- Housing of a two-stage wheel gearbox. It also ties the drive to its swinging arm; 120 a year.
- Datum: wheel axis at the cover's joint face; x toward the motor, y up, z toward the wheel.
- Shafts at x = 0, 67.5 and 135. Gears of 111 mm: at x = 67.5, z = 3 to 19; at x = 0, z = 23 to 39, with a 46 mm hub to z = 51. Pinions of 30 mm.
- Bearings on this side: 6206 and 30 × 47 × 7 seal at x = 0, 6203 at x = 67.5. The others sit in the cover.
- Arm joint at z = 78: M10 screws at x = 128 and 168, y = ±22; 8 mm dowels at x = 148, y = ±30.
- A link's 19.96 mm pin at x = -135, y = 35 pulls with 0.9 kN.
- Wheel load 2.5 kN at z = 107. Floor at y = -100.
- A plastic wheel guard lies on the face at z = 78: three M5 screws on a 100 mm circle round the wheel axis, at 15, 90 and 165° from x toward y.
- Grease inside, splash outside.

Bearing seats, gear chambers and arm joint must agree with each other, so I mill them all from one block of 6061. A casting would need nearly the same machining, and a pattern besides. The bearing seats are finished from the joint face in one set-up, which keeps the shafts parallel.

The chambers step down with the gears: 28 mm deep for the first stage, 43 for the second and 54 for the hub. A radius of 58 mm clears the large gears by 2.5 mm, and the outside radius of 68 leaves a 10 mm wall. The underside stays 32 mm off the floor.

The overhung wheel loads the 6206 with 2.5 × 113.5 / 68.5 = 4.1 kN. Its outer ring slides, with 0.3 mm of end float.

The link hangs from a lug 44 mm wide and 20 mm thick. At the case wall 0.9 kN bends it to about 10 MPa. Its hole is 19.9 mm, so the pin is pressed in.

The model, in build123d:

```python
"""Gear case. Bolted to its rocker; the gears run in grease."""

import math
from build123d import *

MODULE = 1.5
PINION_TEETH = 18
GEAR_TEETH = 72
CENTRES = MODULE * (PINION_TEETH + GEAR_TEETH) / 2
GEAR_ROOM, PINION_ROOM, COUNTER_ROOM, HUB_ROOM = 58, 20, 24, 35  # radii of their chambers
RUN = 0.04
SEAT_FIT, END_FLOAT = 0.02, 0.3  # a bore is this much under size for a dowel, N7, and over size for an outer ring that slides, H7
LEAD_IN = 0.5
WHEEL_D = 200
CASE_T = 78
CASE_R = 68
CASE_MOTOR_R = 54
CHAMBER = (28, 43, 54)  # depth for the first stage, the second stage, and the wheel gear's hub
MOTOR_X = 2 * CENTRES
SMALL_BEARING, WHEEL_BEARING, SEAL = (17, 40, 12), (30, 62, 16), (30, 47, 7)  # 6203, 6206, DIN 3760
WHEEL_HOUSING, SMALL_HOUSING, RING_RELIEF = WHEEL_BEARING[1] + SEAT_FIT, SMALL_BEARING[1] + SEAT_FIT, 32
SCREW_R = 63
COVER_THREAD = 16
COVER_SCREWS = [(SCREW_R * math.cos(math.radians(a)), SCREW_R * math.sin(math.radians(a))) for a in (90, 150, 210, 270)]
COVER_SCREWS += [(CENTRES, SCREW_R), (CENTRES, -SCREW_R), (MOTOR_X, 48), (MOTOR_X, -48), (MOTOR_X + 48, 0)]
DOWELS, DOWEL_D, DOWEL_L, DOWEL_DRILL = [(CENTRES / 2, SCREW_R), (CENTRES / 2, -SCREW_R)], 5, 30, 4.8  # they find the cover before the bearings do
GUARD_PCD, GUARD_ANGLES, GUARD_THREAD = 100, (15, 90, 165), 11
PIVOT_D = 20
LINK_X = 135
LINK_Z = (85, 135)
LINK_PIN_L = 40
PIN_D = PIVOT_D - RUN  # f7, for the bushes of pivots and links
LINK_PIN_SEAT = PIN_D - 0.06  # H7: this press fit alone keeps the pin in, also in the aluminium of a warm gear case
LUG_R, LUG_FILLET, LUG_Z = 22, 12, CASE_T - LINK_PIN_L / 2  # on the gear case, for the link
HEAD_X = 148
HEAD_SCREWS = (40, 44)
HEAD_THREAD = 22
HEAD_DOWELS, HEAD_DOWEL, HEAD_DOWEL_DEEP, HEAD_DOWEL_DRILL = (0, 60), (8, 50), 14, 7.8
PITCH = {3: 0.5, 4: 0.7, 5: 0.8, 6: 1, 8: 1.25, 10: 1.5}
UP = (Align.CENTER, Align.CENTER, Align.MIN)
DOWN = (Align.CENTER, Align.CENTER, Align.MAX)


def ring(pcd, angles, centre=(0, 0)):
    """Points on a bolt circle."""
    return [(centre[0] + pcd / 2 * math.cos(math.radians(a)), centre[1] + pcd / 2 * math.sin(math.radians(a))) for a in angles]


def grid(span, centre=(0, 0)):
    """The corners of a rectangle of screws, or its two ends if it has no width."""
    return sorted({(centre[0] + i * span[0] / 2, centre[1] + j * span[1] / 2) for i in (-1, 1) for j in (-1, 1)})


def tap_drill(size):
    return round(size - PITCH[size], 1)


def drill_depth(size, depth):
    """A blind thread is drilled three pitches deeper."""
    return depth + 3 * PITCH[size]


def tapped(size, depth):
    """Blind threads at the present locations, down their -Z."""
    r, deep = tap_drill(size) / 2, drill_depth(size, depth)
    Cylinder(size / 2, depth, align=DOWN, mode=Mode.SUBTRACT)
    Cylinder(r, deep, align=DOWN, mode=Mode.SUBTRACT)
    with Locations((0, 0, -deep)):
        Cone(0, r, r / math.tan(math.radians(59)), align=DOWN, mode=Mode.SUBTRACT)


def rims(part, radius, *heights):
    """The circular edges of that radius about an upright axis at those heights."""
    return [e for e in part.edges().filter_by(GeomType.CIRCLE) if abs(e.radius - radius) < 1e-3 and any(abs(e.arc_center.Z - z) < 1e-3 for z in heights)]


LUG_AT = (-LINK_X, LINK_Z[1] - WHEEL_D / 2)
CASE_SCREWS, CASE_DOWELS = (grid(span, (HEAD_X, 0)) for span in (HEAD_SCREWS, HEAD_DOWELS))
GUARD_HOLES = ring(GUARD_PCD, GUARD_ANGLES)
WHEEL_SEAT_END, COUNTER_SEAT_END = CHAMBER[2] + WHEEL_BEARING[2] + END_FLOAT, CHAMBER[1] + SMALL_BEARING[2] + END_FLOAT


def case_outline():
    with BuildSketch() as outline:
        lean = math.degrees(math.asin((CASE_R - CASE_MOTOR_R) / CENTRES))
        with BuildLine():
            tail = CenterArc((0, 0), CASE_R, 180, -90)
            shoulder = CenterArc((CENTRES, 0), CASE_R, 90, -lean)
            nose = CenterArc((MOTOR_X, 0), CASE_MOTOR_R, 90 - lean, lean - 90)
            Line(tail @ 1, shoulder @ 0)
            Line(shoulder @ 1, nose @ 0)
            mirror(about=Plane.XZ)
        make_face()
    return outline.sketch


def chamber_outline():
    with BuildSketch() as chamber:
        with Locations((0, 0), (CENTRES, 0)):
            Circle(GEAR_ROOM)
        with Locations((MOTOR_X, 0)):
            Circle(PINION_ROOM)
    return chamber.sketch


def deep_chamber_outline():
    with BuildSketch() as chamber:
        Circle(GEAR_ROOM)
        with Locations((CENTRES, 0)):
            Circle(COUNTER_ROOM)
    return chamber.sketch


def lug_outline():
    """The case with the lug that its link hangs from."""
    with BuildSketch() as lug:
        add(case_outline())
        with Locations(Vector(LUG_AT) / 2):
            SlotCenterToCenter(math.hypot(*LUG_AT), 2 * LUG_R, rotation=math.degrees(math.atan2(LUG_AT[1], LUG_AT[0])))
        fillet([v for v in lug.vertices() if -CASE_R - 1 < v.X < -CASE_R / 2 and abs(v.Y) > 1], LUG_FILLET)
    return lug.sketch


with BuildPart() as case:
    extrude(case_outline(), LUG_Z, dir=(0, 0, 1))
    extrude(Pos(0, 0, LUG_Z) * lug_outline(), CASE_T - LUG_Z, dir=(0, 0, 1))
    extrude(chamber_outline(), CHAMBER[0], mode=Mode.SUBTRACT)
    extrude(deep_chamber_outline(), CHAMBER[1], mode=Mode.SUBTRACT)
    Cylinder(HUB_ROOM, CHAMBER[2], align=UP, mode=Mode.SUBTRACT)
    Cylinder(WHEEL_HOUSING / 2, WHEEL_SEAT_END, align=UP, mode=Mode.SUBTRACT)
    Hole(SEAL[1] / 2)
    with Locations((CENTRES, 0)):
        Cylinder(SMALL_HOUSING / 2, COUNTER_SEAT_END, align=UP, mode=Mode.SUBTRACT)
        Cylinder(RING_RELIEF / 2, COUNTER_SEAT_END + 1, align=UP, mode=Mode.SUBTRACT)
    with Locations(LUG_AT):
        Hole(LINK_PIN_SEAT / 2)
    for d, z in ((WHEEL_HOUSING, CHAMBER[2]), (SMALL_HOUSING, CHAMBER[1]), (SEAL[1], CASE_T), (LINK_PIN_SEAT, CASE_T)):
        chamfer(rims(case.part, d / 2, z), LEAD_IN)
    with Locations(*[Location(p, (180, 0, 0)) for p in COVER_SCREWS]):
        tapped(5, COVER_THREAD)
    with Locations(*DOWELS):
        Cylinder((DOWEL_D - SEAT_FIT) / 2, DOWEL_L / 2, align=UP, mode=Mode.SUBTRACT)
        Cylinder(DOWEL_DRILL / 2, DOWEL_L / 2 + 2, align=UP, mode=Mode.SUBTRACT)
    with Locations((0, 0, CASE_T)):
        with Locations(*CASE_SCREWS):
            tapped(10, HEAD_THREAD)
        with Locations(*GUARD_HOLES):
            tapped(5, GUARD_THREAD)
        with Locations(*CASE_DOWELS):
            Cylinder((HEAD_DOWEL[0] - SEAT_FIT) / 2, HEAD_DOWEL_DEEP, align=DOWN, mode=Mode.SUBTRACT)
            Cylinder(HEAD_DOWEL_DRILL / 2, HEAD_DOWEL_DEEP + 2, align=DOWN, mode=Mode.SUBTRACT)

result = case.part
```
